Background: a double-acting cylinder closes and opens a tree grapple. Its piston must seal both ways and keep the rod's end centred.

- Barrel: honed, 80 mm H8.
- Stops: two steel faces, 188 mm apart. The stroke must be at least 150 mm. The rear stop is a ring from 46 to 70 mm in diameter, the front one a ring out to 68 mm.
- Rod: shoulder of 39.95 mm, chamfered 1.5 mm, then a 25.95 mm seat with its own O-ring, then an M24 × 2 thread that starts 27 mm from the shoulder and runs 31 mm. The nut is 36 mm across flats and 21.5 mm high, with a collar of 7.2 mm, and may stand at most 25 mm behind the piston.
- Pressure: 250 bar on either side.
- Mineral oil; side load from a swinging linkage.
- 150 a year.

The stops leave 188 - 150 = 38 mm for the piston. I take 35 mm, which gives a stroke of 153.

Steel must not rub on the honed bore, so the body is 79.6 mm, 0.2 mm clear all round. Two guide strips in 10 mm grooves near the ends carry the side load, as far apart as the length allows. One double-acting seal sits between them in a 4.5 mm groove, where both strips protect it.

The bore is 26 mm. A recess 54 mm wide and 8 mm deep sinks the nut, with room for a socket round its corners. The nut would otherwise stand too far out behind. The rear face still meets the stop from 54 to 70 mm: 94 kN on 1,560 mm² is 60 MPa.

The rod's shoulder presses harder. Oil at 250 bar brings 112 kN onto about 457 mm², or 246 MPa, so I use C45 rather than a light alloy.

Bore and grooves are turned in one chucking to run true; the part is then blackened.

The model, in CadQuery:

```python
"""Piston, from its rear face at z = 0 to the face against the rod's shoulder at z = 35."""

import cadquery as cq

LEAD_IN = 1
PISTON_L = 35
PISTON_D = 79.6
PISTON_SEAT = 26
NUT_RECESS_D, NUT_RECESS = 54, 8
PISTON_GROOVES = [(77, 2.5, 12.5), (69, 15.25, 19.75), (77, 22.5, 32.5)]              # diameter, from, to


def grooved(diameter, grooves):
    """Corners (r, z) along a round face with grooves (diameter, from, to)."""
    return [p for d, a, b in grooves for p in ((diameter / 2, a), (d / 2, a), (d / 2, b), (diameter / 2, b))]


def turned(profile):
    """A solid about z from its corners (r, z)."""
    return cq.Workplane("XZ").polyline(profile).close().revolve(360, (0, 0), (0, 1))


r, bore, recess, edge = PISTON_D / 2, PISTON_SEAT / 2, NUT_RECESS_D / 2, LEAD_IN / 2

result = turned([(bore + edge, NUT_RECESS), (recess, NUT_RECESS), (recess, 0), (r - edge, 0), (r, edge), *grooved(PISTON_D, PISTON_GROOVES), (r, PISTON_L - edge),
                 (r - edge, PISTON_L), (bore + LEAD_IN, PISTON_L), (bore, PISTON_L - LEAD_IN), (bore, NUT_RECESS + edge)])
```
